This cover closes the back of a motorcycle's twin-dial instrument cluster, in plain view beside a chromed headlamp that it must match. Measured from the midpoint between the dials, on the front face (x to the right as seen from behind, y up, z back), it meets the front cover at z = 29 and is screwed there to posts for 3.9 mm screws at (±98.5, -30.5), (0, 33) and (±44, -78). It must clear two round wells, 90 mm across at x = ±54.5 and 58.5 deep, and a gearbox behind the right one that reaches z = 82. Lamp wires run over the wells up to about z = 69, and cross between them up to about z = 60. From that gearbox a 13 mm cable spigot points down and back at 40 degrees. A steel mounting arm leaves below on each side, 68 to 87 mm from the middle, wiring leaves between them, and a 4 mm shaft leaves on the right at y = -14, z = 29. Total depth is limited to 110 mm; rain must drain. 20,000 a year.

The cover is moulded in ABS, which plates well, and chromed 25 µm thick. The outer edges of the domes, deck and legs are rounded for the plating. Those of the leg recesses, side flanges, top tab and hood have a 0.5 mm radius, as plating builds up on sharp edges. The wall is 2 mm.

Two domes 95 mm across cover the wells and rise to 96.5 mm, which clears the gearbox. The left dome repeats the right one's shape. A recess cut into the right dome gives the cable spigot a window, with a raised bead along its top and outer side.

Below the domes a deck runs into two sloping legs, which reach the lower screws. Arches let the mounting arms out, and the wall thins to about 0.8 mm at their edges: a weak spot accepted for clearance. The middle stays open for the wiring. A small half-round hood covers the shaft.

The five holes are 4.5 mm. Flutes and recesses give the screwdriver a straight way to the side and leg screws. Six 3 mm holes drain the cover.

The part in CadQuery (millimetres):

```python
"""Rear cover."""

import math
import cadquery as cq

WALL = 2
BLEND, EDGE = 0.8, 0.5  # outer radii: of the main forms; of the recesses, flanges, tab and hood
WELL_X, SEAM = 54.5, 29  # dial centres; height of the rear cover's rim
WELLS = [(-WELL_X, 0), (WELL_X, 0)]
SIDE_SCREWS, LEG_SCREWS = [(-98.5, -30.5), (98.5, -30.5)], [(-44, -78), (44, -78)]
TOP_SCREW = (0, 33)
COVER_SCREWS = [*SIDE_SCREWS, TOP_SCREW, *LEG_SCREWS]
DOME_R, DOME_SIDE, DOME_TOP = 47.5, [(46.3, 52), (42.4, 75.5), (34, 94)], 96.5
SKIRT_Z, DECK_Z, STEP_Z, DECK_Y, LEG_SLOPE = 14, 57.5, 63, -49, 30
DECK_PLAN = [(36.5, -51.3), (36.5, -83), (59, -83), (59, -78), (69.3, -78, 9), (69.3, -58.7), (79.3, -58.7), (79.3, -10), (50, 27)]
BEAD, BEAD_PLAN = 1, [(33, -13.3, 1.6), (83.2, -13.3, 0.5), (83.2, -40), (87, -40), (87, -9.6, 4), (33, -9.6, 1.6)]
DRAINS = [(-57, -37.3), (-74, -44), (33.5, -42.5), (45, -46.5), (-54.5, -78.5), (54.5, -78.5)]
DRUM_Y = 14
RESET_D = 4
KNOB_X = 55
SHAFT_EXIT = cq.Plane.YZ((90, -DRUM_Y, SEAM))
SHAFT_GAP = RESET_D / 2 + 0.4  # the covers catch the reset shaft when its knob is knocked


def level(z):
    return cq.Plane.XY((0, 0, z))


def mirrored(half):
    return [*half, *[(-p[0], *p[1:]) for p in half[::-1]]]


def shape(points, inset=0):
    """A wire through corners (x, y) or (x, y, radius), moved inward by inset."""
    spots = [cq.Vector(*p[:2]) for p in points]
    following = spots[1:] + spots[:1]
    if sum(a.cross(b).z for a, b in zip(spots, following)) < 0:  # clockwise
        inset = -inset
    ways = [(b - a).normalized() for a, b in zip(spots, following)]
    corners = []
    for p, spot, u, v in zip(points, spots, ways[-1:] + ways[:-1], ways):
        bend = u.cross(v).z
        spot = spot + (v - u) * (inset / bend)
        reach = 0  # from the corner to the ends of its arc
        if len(p) > 2:
            reach = (p[2] - inset * math.copysign(1, bend)) * abs(bend) / (1 + u.dot(v))
        corners.append((spot - u * reach, spot + v * reach, reach))
    wire = cq.Workplane().moveTo(corners[-1][1].x, corners[-1][1].y)
    for start, end, reach in corners:
        wire = wire.lineTo(start.x, start.y)
        if reach:
            wire = wire.tangentArcPoint((end.x, end.y), relative=False)
    return wire.close().val()


def prism(points, plane, depth, inset=0, taper=0, both=False):
    """Extrudes a list of corners from a plane; taper is the draft of its sides."""
    base = shape(points, inset)
    if taper:
        top = shape(points, inset + depth * math.tan(math.radians(taper)))
        body = cq.Solid.makeLoft([base, top.translate(cq.Vector(0, 0, depth))], True)
    else:
        base = base.translate(cq.Vector(0, 0, -depth * both))
        body = cq.Solid.extrudeLinear(base, [], cq.Vector(0, 0, depth * (1 + both)))
    return cq.Workplane(obj=body.moved(plane.location))


def rod(d, z0, z1, at=((0, 0),), draft=0):
    """A round boss or hole, d across at z0, narrowing by its draft toward z1."""
    end = d / 2 - abs(z1 - z0) * math.tan(math.radians(draft))
    profile = cq.Workplane("XZ").polyline([(0, z0), (d / 2, z0), (end, z1), (0, z1)]).close()
    body = profile.revolve(360, (0, 0, 0), (0, 1, 0)).val()
    return cq.Workplane().pushPoints(at).eachpoint(lambda loc: body.moved(loc))


def new_edges(body, *parts):
    """The edges of a body that none of its parts had."""
    old = cq.Compound.makeCompound([e for part in parts for e in part.edges().vals()])
    return body.edges().filter(lambda e: old.distance(cq.Vertex.makeVertex(*e.positionAt(0.5).toTuple())) > 1e-3)


def rear_body(inset):
    """Domes, decks and legs of the rear cover: its outside at inset 0, its inside at WALL."""
    side = [(r - inset * out, z - inset * up) for (r, z), (out, up) in zip(DOME_SIDE, [(1, 0), (1, 0.25), (0.65, 0.9)])]
    top = DOME_TOP - inset
    half = math.atan2(top - side[2][1], side[2][0])  # half the angle of the cap's arc
    cap_r = side[2][0] / math.sin(2 * half)
    profile = (
        cq.Workplane()
        .polyline([(0, top), (0, 0), (DOME_R - inset, 0), (DOME_R - inset, SEAM), side[0]])
        .threePointArc(side[1], side[2])
        .threePointArc((cap_r * math.sin(half), top - cap_r * (1 - math.cos(half))), (0, top))
        .close()
        .val()
    )
    sketch = cq.Sketch().face(profile).vertices(cq.NearestToPointSelector((*side[2], 0))).fillet(4 - inset)
    dome = cq.Workplane("XZ").placeSketch(sketch).revolve(360, (0, 0, 0), (0, 1, 0)).val()

    def blend(edges, r=BLEND):  # only the outside is blended
        return cq.Workplane(obj=edges.findSolid()) if inset else edges.fillet(r)

    # well of the cable window
    well = prism([(51.5, DECK_Z, 1), (82.5, DECK_Z, 4), (84, 105), (28.5, 105)], cq.Plane.XZ(), 60, -inset)
    well = well.intersect(prism([(-70, 50), (-14.5, 50), (-12.5, 106), (-70, 106)], cq.Plane.YZ(), 100, -inset))
    well = blend(well.faces(">Y").edges("not >Z"), 0.9)

    whole = cq.Workplane().pushPoints(WELLS).eachpoint(lambda loc: dome.moved(loc))
    domes = whole.cut(well)
    domes = blend(new_edges(domes, whole, well).filter(lambda e: e.Center().y < 0))

    step = prism(
        [(60, -60), (17, -60), (-4, -36, 60), (-8.5, -18, 3), (-25, -15), (-25, 24), (60, 24)],
        level(DECK_Z - 8), STEP_Z - DECK_Z + 8 - inset, inset, taper=4,
    )
    step = blend(step.edges(">Z")).intersect(
        prism(
            [(DECK_Y + 0.4, 0), (DECK_Y + 0.4, DECK_Z - 0.5), (DECK_Y + 3, STEP_Z, 2.5), (-4, STEP_Z, 10), (35, STEP_Z - 8), (35, 0)],
            cq.Plane.YZ(), 120, inset, both=True,
        )
    )

    p = prism(mirrored(DECK_PLAN), level(SKIRT_Z), 52, inset, taper=3)
    p = blend(p.edges("not(<Z or >Z)"), 1.2).intersect(
        prism(
            [(-90, 0), (-90, DECK_Z - (DECK_Y + 90) * math.tan(math.radians(LEG_SLOPE))), (DECK_Y, DECK_Z, 3), (40, DECK_Z), (40, 0)],
            cq.Plane.YZ(), 120, inset, both=True,
        )
    )
    p = blend(p.edges().filter(lambda e: e.BoundingBox().zmin > SEAM))
    p = p.union(step).cut(well).union(domes)
    if not inset:
        # bead: runs along the top and the outer side of the cable window; it fades as the dome steepens
        raised = cq.Workplane(obj=dome.moved(cq.Location((WELL_X, 0, BEAD))))
        plan = prism(BEAD_PLAN, level(DECK_Z), 42, taper=1)
        bead = raised.intersect(plan)
        bead = new_edges(bead, raised, plan).filter(lambda e: e.Center().z > DECK_Z + 1).fillet(BLEND)
        p = p.union(bead)
    p = p.cut(rod(13.6 + 2 * inset, SEAM + WALL - inset, DECK_Z, SIDE_SCREWS, -1))  # flutes for the screwdriver
    for side in (1, -1):  # screw recesses in the legs; the floor curves into the walls, so that the rounded edge runs on without a corner
        recess = prism([(side * 30, -72), (side * 50, -72, 5.5), (side * 50, -90), (side * 30, -90)], level(SEAM + WALL - inset), 25, -inset, taper=-2)
        recess = blend(recess.edges("<Z"))
        p = blend(new_edges(p.cut(recess), p, recess), EDGE)
    return p


def rear_room():
    """All that is open toward the front cover: the inside, the stepped rim and the openings."""
    p = cq.Workplane().box(260, 220, SEAM, centered=(True, True, False))
    for x in (55, -75):
        p = p.cut(prism([(-90, SKIRT_Z), (-50, SKIRT_Z), (-50, SEAM), (-90, SEAM)], cq.Plane.YZ((x, 0, 0)), 20))
    p = p.union(prism([(-55.4, 0), (55.4, 0), (55, SEAM), (-55, SEAM)], cq.Plane.XZ(), 95))
    for x in (55, -85):  # arches for the mounting arms
        p = p.union(prism([(-44, 0), (-45, 39), (-59, 39), (-72.5, SKIRT_Z), (-72.5, 0)], cq.Plane.YZ((x, 0, 0)), 30))
    for side in (1, -1):  # room for the arms' flanges to move, as the arms are held in rubber bushes
        p = p.union(prism([(side * 71, -56.6), (side * 77.2, -56.6, 2), (side * 77.2, -48), (side * 71, -48)], level(39), 10, taper=10))
    p = p.union(prism([(-40, 0), (-40, 47), (-51.5, 47), (-52, 52.5), (-69, 42.7), (-69.8, 0)], cq.Plane.YZ(), 41, both=True))
    p = p.union(prism([(16, 0), (16.8, 55), (40, 55), (40.8, 0)], cq.Plane.XZ((0, -40, 0)), 12.5))  # harness notch
    p = p.union(prism([(-26.5, 40), (-26, DECK_Z), (-14, 84), (0, 84), (0, 40)], cq.Plane.YZ((34, 0, 0)), 52))  # cable window
    p = p.union(rod(14.2, 50, 72, [(WELL_X, -25.7)], draft=1))  # lets the cover pass the spigot
    p = p.union(prism(mirrored([(SHAFT_GAP, -SEAM), (SHAFT_GAP, SHAFT_GAP, 2.3)]), SHAFT_EXIT, 30))
    return p.union(rear_body(WALL))


p = rear_body(0)
for side in (1, -1):  # flanges that fill the front cover's wings
    flange = [(75, -22), (100.4, -22, 1), (102.9, -24.9, 3), (102.9, -33.8, 3), (87.3, -44.4, 1), (75, -44.4)]
    p = p.union(prism([(side * x, *rest) for x, *rest in flange], level(SEAM), WALL).edges(">Z").fillet(EDGE))
# tab for the top screw
p = p.union(cq.Workplane(origin=(0, TOP_SCREW[1] - 4, SEAM)).slot2D(8 + 9, 9, 90).extrude(WALL).edges(">Z").fillet(EDGE))
# hood over the reset shaft
p = p.union(cq.Workplane(SHAFT_EXIT).circle(5).extrude(WELL_X + KNOB_X - 0.5 - SHAFT_EXIT.origin.x).edges(">X").fillet(EDGE))
p = p.cut(rear_room())
p = p.cut(rod(4.5, SEAM, SEAM + WALL, COVER_SCREWS))
p = p.cut(rod(3, SEAM, DOME_TOP, DRAINS))

result = p
```
